This slide, 1,200 a year, turns a monochromator's grating: a Tr8 x 2 screw drives it, and its flat front pushes a 6 mm steel pin that presses back with up to 7 N and slides across that face between y = 38 and 54 mm. With y measured sideways and z upwards from the screw's axis, an 8 mm guide rod at y = 18 runs in a bush 10 mm in outside diameter and 20 mm long, a flanged nut with a 10.2 mm barrel and two M3 screws 16 mm apart sits on the back, and a home switch at y = 41 is pressed by the back. The slide must travel 38 mm between stop pins at y = 18 that rise to z = -6 and whose faces are 62 mm apart, keep between a floor at z = -14 and a swinging arm at z = 10, stay short of a spring at y = 59, and position the pin finely, as 1 mm means 27 nm.

Everything here depends on one face being square to the travel. The pin wanders 16 mm across it, and 0.01 mm of slope over that distance would already be 0.27 nm. So the pushing face and the bores for nut and bush are milled in one set-up, from 6061-T6. Hard anodising gives the pin a surface that resists wear.

The bush's play remains. Its 8.03 mm bore on a rod ground to 7.98 mm lets the slide tip by 0.05 mm in 20 mm, which is 0.04 mm over the pin's 16 mm, or 1.1 nm. The pin always tips it the same way, so the error is steady, but the wavelength scale must be calibrated at several known lines to take it out.

The block is 24 mm long, the 62 mm between the stops less 38 mm of travel. That also holds the 20 mm bush over its full length. The pin pushes up to 54 mm from the screw, and the bush resists the twist with at most 7 x 54 / 20 = 19 N at each end.

It is 69 mm wide, from 12 mm beyond the screw to 3 mm past the pin's furthest line of contact. Its 19 mm height leaves 4 mm above the floor and 1 mm below the arm, and overlaps the stop pins by 4 mm.

The model, in CadQuery:

```python
"""Carriage. Aluminium, like the housing that it runs in, so that both grow alike and the scale holds.

Here the screw's axis lies at y = -92, z = 24, and x runs along the travel, towards the pin.
"""

import cadquery as cq

PIN_D = 6
DRIVE_Z = 24
SCREW_Y = -92
ROD_Y = -74
CARRIAGE_L = 24
CARRIAGE_Y = (-104, -35)
CARRIAGE_Z = (14, 33)
BUSH = (10, 8.03, 20)
NUT_SCREWS = (-8, 8)

face = -PIN_D / 2
result = (
    cq.Workplane("YZ", origin=(face - CARRIAGE_L, 0, 0))
    .moveTo(CARRIAGE_Y[0], CARRIAGE_Z[0])
    .rect(CARRIAGE_Y[1] - CARRIAGE_Y[0], CARRIAGE_Z[1] - CARRIAGE_Z[0], centered=False)
    .extrude(CARRIAGE_L)
    .pushPoints([(SCREW_Y, DRIVE_Z)]).circle(10.3 / 2).cutBlind(CARRIAGE_L)  # flanged nut Tr8 x 2
    .pushPoints([(SCREW_Y + u, DRIVE_Z) for u in NUT_SCREWS]).circle(3 / 2).cutBlind(9)
    .pushPoints([(ROD_Y, DRIVE_Z)]).circle(BUSH[0] / 2).cutBlind(CARRIAGE_L)
)
```
